Both bearings of an overhung compressor crank sit in this piece, which closes the crankcase. Datum: its mounting face on the crank axis, z outward; mm.

- Crankcase: a 120 opening, and four M8 screws on a 144 circle at 0, 90, 180 and 270 degrees.
- Main bearing 30 x 72 x 19, z = -16.5 to 2.5, pressed in from inside. End bearing 25 x 52 x 15, z = 59.5 to 74.5, pushed in from outside after the crank. Shaft seal 24 x 52 x 7, z = 79.5 to 86.5.
- Crank web at z = -19.5; flywheel hub at z = 91.5.
- A G1/4 breather on top at z = 30.5 must vent the case.

A piston force of 3.0 kN acts at z = -70.5. That puts 5.5 kN on the main bearing and 2.6 kN on the end one, before belt pull. Oil reaches the bearings only as splash. 400 a year.

The bearings must stay in line under 5.5 kN, so one stiff piece holds both. Grey iron, sand cast with 2 mm of stock, suits 400 a year and bores cleanly.

A 119.9 mm spigot, 6 mm long, centres it in the case, and the flange is 12 mm thick under the spot faces of its four screws. The inner hub is 84 mm across, which leaves 6 mm of iron around the main bearing.

The main seat is bored 71.99 mm for a press fit. The end bearing and the seal share one 52 mm bore, 27 mm long, so a single cut lines them up. Between the seats a 46 mm cavity leaves each outer ring a shoulder: 13 mm wide at the main bearing, 3 mm at the end one. Lead-in chamfers help both bearings in.

A rib on top carries the breather. Its hole runs on down into the cavity, to bring oil between the bearings, and a 5 mm airway joins it to the crankcase.

The part in CadQuery (millimetres):

```python
"""Bearing housing.

z = 0 lies on the crank axis, 60.5 mm inside the mounting face: 60 of crankcase and 0.5 of gasket. y is up.
"""

import math

import cadquery as cq

G14 = (13.157, 1.337, 11.8)
STOCK, DRAFT, GASKET = 2, 1.5, 0.5
CASE_Z = 60
OPENING = 120
HOUSING_R, HOUSING_T, HOUSING_END, HUB_D, SPIGOT_L = 72, 12, 147, 84, 6
FLANGE_Z = CASE_Z + GASKET
BREATHER_Y, BREATHER_Z, AIRWAY_Y, AIRWAY_D = 60, 91, 46, 5
INNER, INNER_Z, OUTER, OUTER_Z = (30, 72, 19), 44, (25, 52, 15), 120  # bearings 6306 C3 and 6205 C3
MAIN_SEAT, END_SEAT, LEAD_IN = (INNER[1] - 0.01) / 2, OUTER[1] / 2, 0.4  # radii of the seats: K7, pressed, and H7, pushed in
CAVITY_D = 46


def polar(radius, angle):
    return radius * math.cos(math.radians(angle)), radius * math.sin(math.radians(angle))


def eared(z, radius, ear, blend=5):
    """A round flange with an ear at each bolt."""
    # the blend's centre, then the ends of its arc on the rim and on the ear
    rim_a = math.degrees(math.acos(((radius + blend) ** 2 + radius**2 - (ear + blend) ** 2) / (2 * (radius + blend) * radius)))
    x, y = polar(radius + blend, rim_a)
    x, y = radius + (x - radius) * ear / (ear + blend), y * ear / (ear + blend)
    ear_r, ear_a = math.hypot(x, y), math.degrees(math.atan2(y, x))

    outline = cq.Workplane("XY", origin=(0, 0, z)).moveTo(*polar(ear_r, -ear_a))
    for a in range(0, 360, 90):
        outline = (
            outline.threePointArc(polar(radius + ear, a), polar(ear_r, a + ear_a))
            .tangentArcPoint(polar(radius, a + rim_a), relative=False)
            .threePointArc(polar(radius, a + 45), polar(radius, a + 90 - rim_a))
            .tangentArcPoint(polar(ear_r, a + 90 - ear_a), relative=False)
        )
    return outline.close()


def housing_casting():
    parting = FLANGE_Z - STOCK
    flange = eared(parting, HOUSING_R, 13).extrude(HOUSING_T + 2 * STOCK, taper=DRAFT)

    hub, spigot, step = HUB_D / 2 + STOCK, OPENING / 2 + STOCK, FLANGE_Z - SPIGOT_L - STOCK
    top = FLANGE_Z + HOUSING_T + STOCK
    half = (
        cq.Sketch()
        .polygon([
            (0, INNER_Z - STOCK), (hub, INNER_Z - STOCK), (hub + 0.5, step), (spigot, step), (spigot + 0.5, parting),
            (hub + 6, top), (hub - 8, top), (hub - 10, HOUSING_END + STOCK), (0, HOUSING_END + STOCK),
            (0, INNER_Z - STOCK),
        ])
        .vertices(cq.selectors.NearestToPointSelector((hub + 0.5, step, 0)))
        .fillet(3)
        .reset()
        .vertices(cq.selectors.NearestToPointSelector((hub - 8, top, 0)))
        .fillet(6)
        .reset()
    )
    body = cq.Workplane("XZ").placeSketch(half).revolve(360, (0, 0, 0), (0, 1, 0))

    # rib for the breather
    rib_l = BREATHER_Y + STOCK
    rib = (
        cq.Workplane("XY", origin=(0, rib_l / 2, FLANGE_Z + HOUSING_T))
        .placeSketch(cq.Sketch().rect(24, rib_l).vertices().fillet(2).reset())
        .extrude(BREATHER_Z + 12 - FLANGE_Z - HOUSING_T, taper=DRAFT)
    )
    return flange.union(body).union(rib)


step, spigot = FLANGE_Z - SPIGOT_L, OPENING / 2 - 0.05
machined = (
    cq.Workplane("XZ")
    .polyline([
        (MAIN_SEAT + LEAD_IN, INNER_Z), (HUB_D / 2, INNER_Z), (HUB_D / 2, step), (spigot, step), (spigot, FLANGE_Z),
        (100, FLANGE_Z), (100, HOUSING_END), (END_SEAT + LEAD_IN, HOUSING_END), (END_SEAT, HOUSING_END - 1),
        (END_SEAT, OUTER_Z), (CAVITY_D / 2, OUTER_Z), (CAVITY_D / 2, INNER_Z + INNER[2]),
        (MAIN_SEAT, INNER_Z + INNER[2]), (MAIN_SEAT, INNER_Z + 1),
    ])
    .close()
    .revolve(360, (0, 0, 0), (0, 1, 0))
)
part = housing_casting().intersect(machined)

bolt_holes = (
    cq.Workplane("XY", origin=(0, 0, FLANGE_Z))
    .polarArray(HOUSING_R, 0, 360, 4)
    .circle(9 / 2)
    .extrude(HOUSING_END - FLANGE_Z)
)
spotfaces = (
    cq.Workplane("XY", origin=(0, 0, FLANGE_Z + HOUSING_T))
    .polarArray(HOUSING_R, 0, 360, 4)
    .circle(18 / 2)
    .extrude(HOUSING_END - FLANGE_Z - HOUSING_T)
)
part = part.cut(bolt_holes).cut(spotfaces)

# the breather's hole goes on to feed oil between the bearings
breather = cq.Workplane("XZ", origin=(0, BREATHER_Y + 5, BREATHER_Z))
part = (
    part.cut(breather.circle(20 / 2).extrude(5))
    .cut(breather.circle(G14[0] / 2).extrude(5 + 11))
    .cut(breather.circle(G14[2] / 2).extrude(5 + BREATHER_Y))
)

airway = cq.Workplane("XY", origin=(0, AIRWAY_Y, step)).circle(AIRWAY_D / 2).extrude(BREATHER_Z - step)
result = part.cut(airway)
```
